A strain wave gear's wave generator must be clamped against a shoulder on its hollow rotor shaft, and the gear's grease must be kept from creeping along a 15 mm inner shaft into the motor. Both jobs fall to one part, 2,000 a year, turning at up to 3,000 rpm around the nearly still inner shaft. With the wave generator's front face as datum, the rotor shaft's M22 × 0.75 thread stands out 3.7 mm, screw heads in the gear cup begin at 12.5 mm, and a lip seal of 15 × 23 × 3 mm has to sit in between; a fitter must be able to tighten the part from the open end.

Clamping and sealing share one axis, so a nut with a seal seat in its free end does both. Turning it from 27 mm hexagon bar leaves the bar's own flats for the spanner. Free-cutting steel suits the fine thread.

The thread is 4 mm long, just over five pitches. Beyond it a 23 mm recess, 3.4 mm deep, takes the 3 mm seal and a lead-in chamfer. The rotor shaft ends 0.3 mm below the recess floor, so it cannot push the seal out.

A 27 mm hexagon leaves 2 mm of wall around the seal; 24 mm would leave 0.5 mm. The whole nut is 7.4 mm long and stays 5.1 mm clear of the screw heads. The hexagon's corners are turned away toward the free end, which leads a socket on.

CAD program (CadQuery, mm):

```python
"""Shoulder cam nut. Clamps the wave generator against the rotor shaft's shoulder; its lip seal shuts the grease's way along the inner shaft.

The wave generator's front face lies at z = -44.5; from there the nut reaches toward -z, to its free end at z = -51.9."""

import math
import cadquery as cq

LEAD_IN = 0.4
NUT_THREAD = 4
INNER_SEAL_WIDTH = 3

edge, ring, sink = 69, 13, 4
flange_web, inner_seal = 6, 23
inner_ring_width = 14
cup_length = 32
ring_gear_width = 10
seat, nut_width = 22, 27

# stations along the axis, from the output to the cap
z_seam = -edge - ring
z_flange = z_seam - sink
z_output = z_flange + flange_web
z_cup = z_output + inner_ring_width
z_web = z_cup + cup_length
z_cam = z_web - ring_gear_width - 0.5
z_inner_seal = z_cam - NUT_THREAD
z_nut = z_inner_seal - INNER_SEAL_WIDTH - LEAD_IN

corner = nut_width / math.sqrt(3) + 0.5
cam_nut_section = [
    (inner_seal / 2, z_nut + LEAD_IN), (inner_seal / 2 + LEAD_IN, z_nut),
    (nut_width / 2 - 0.3, z_nut), (corner, z_nut + 1.5), (corner, z_cam), (seat / 2, z_cam),
    (seat / 2, z_inner_seal), (inner_seal / 2, z_inner_seal),
]

nut = (
    cq.Workplane("XY", origin=(0, 0, z_nut))
    .polygon(6, 2 * nut_width / math.sqrt(3))
    .extrude(z_cam - z_nut)
    .intersect(cq.Workplane("XZ").polyline(cam_nut_section).close().revolve(360, (0, 0, 0), (0, 1, 0)))
)

result = nut
```
